Two steel tubes come out of the top of a generator set's fuel tank, one for the pickup and one for the return. Each needs an end piece that takes a fuel hose. With two on a set, that makes 800 a year.

The datum is the tube's end face.

- Tube: 8 outside, 1 wall, straight and level for its last stretch. The piece may reach back over it by up to 10.
- Hose: 8 bore, 12 outside, pushed on over 18 mm. Its worm-drive clip is 9 wide, with its middle 11 from the hose tail's tip.

The engine burns 15 litres of diesel an hour. The pickup side is under suction, so a joint that draws air would stop the engine. The hose tugs at the piece as the engine shakes.

An airtight joint to a steel tube points to a weld, so the piece is turned from S235 bar. It is 30 long.

At one end is a socket, 8.1 wide and 8 deep: the 8 mm tube slips in, lines itself up and is welded round the rim. The body there is 12 across, which leaves a wall of 1.95 for the weld.

At the other end is a tail of 8 mm, 20 long, for the 18 mm of hose. A bead at its tip, 9 across and 2 long, keeps the clipped hose from sliding off. The clip grips from 6.5 to 15.5, clear behind the bead.

A square front edge on the bead would stand 0.5 mm proud of the hose's bore all round, so it would catch the hose and shave its lining, and the score could let in air. The front edge therefore has a chamfer of 0.8 mm at 45°, which narrows the tip to 7.4, so that it enters the 8 mm hose freely. The back edge has a radius of 0.2.

The bore is 5.5, which leaves the tail a wall of 1.25, and 0.95 at the chamfered tip. The fuel burnt passes it at 4.2 cm³/s over 0.24 cm², or 0.18 m/s. The pickup also carries the surplus that the return brings back; even at four times the fuel burnt, the speed would be only 0.7 m/s. The socket's drilled point ends inside the thick body, so it doesn't thin the tail.

The part in build123d (millimetres):

```python
"""Hose nipple. A beaded tail for the hose, with its tip at z = 0, and a socket for the tank's tube, whose end face (the datum) is at z = 22."""

from build123d import *

DIP_D = 8
NIPPLE_D, NIPPLE_L, NIPPLE_TAIL, NIPPLE_BORE, NIPPLE_SOCKET = 12, 30, 20, 5.5, (DIP_D + 0.1, 8)
TAIL_BEAD = (1, 2)
BEAD_CHAMFER, BEAD_R = 0.8, 0.2  # the bead's front edge, which leads into the hose, and its back edge
CUT = Mode.SUBTRACT
Z = Vector(0, 0, 1)


def outline(points, r=0):
    with BuildSketch() as sketch:
        Polygon(*points, align=None)
        if r:
            fillet(sketch.vertices(), r)
    return sketch.sketch


def turned(profile, at=(0, 0, 0), way=Z, r=0, mode=Mode.ADD):
    """A profile of (radius, length) points, revolved."""
    face = Plane.XZ * outline(profile, r).face()
    add(Plane(origin=at, z_dir=way) * Solid.revolve(face, 360, Axis.Z), mode=mode)


def ring(bore, outside, span, mode=Mode.ADD):
    turned([(bore / 2, span[0]), (outside / 2, span[0]), (outside / 2, span[1]), (bore / 2, span[1])], mode=mode)


socket, floor = NIPPLE_SOCKET[0] / 2, NIPPLE_L - NIPPLE_SOCKET[1]
with BuildPart() as part:
    ring(NIPPLE_BORE, DIP_D, (0, NIPPLE_TAIL))
    ring(NIPPLE_BORE, DIP_D + TAIL_BEAD[0], (0, TAIL_BEAD[1]))
    fillet(part.edges().filter_by(GeomType.CIRCLE).group_by(Axis.Z)[1].sort_by(SortBy.RADIUS)[-1], BEAD_R)
    chamfer(part.edges().filter_by(GeomType.CIRCLE).group_by(Axis.Z)[0].sort_by(SortBy.RADIUS)[-1], BEAD_CHAMFER)
    ring(NIPPLE_BORE, NIPPLE_D, (NIPPLE_TAIL, NIPPLE_L))
    turned([(0, floor - 0.6 * socket), (socket, floor), (socket, NIPPLE_L), (0, NIPPLE_L)], mode=CUT)

result = part.part
```
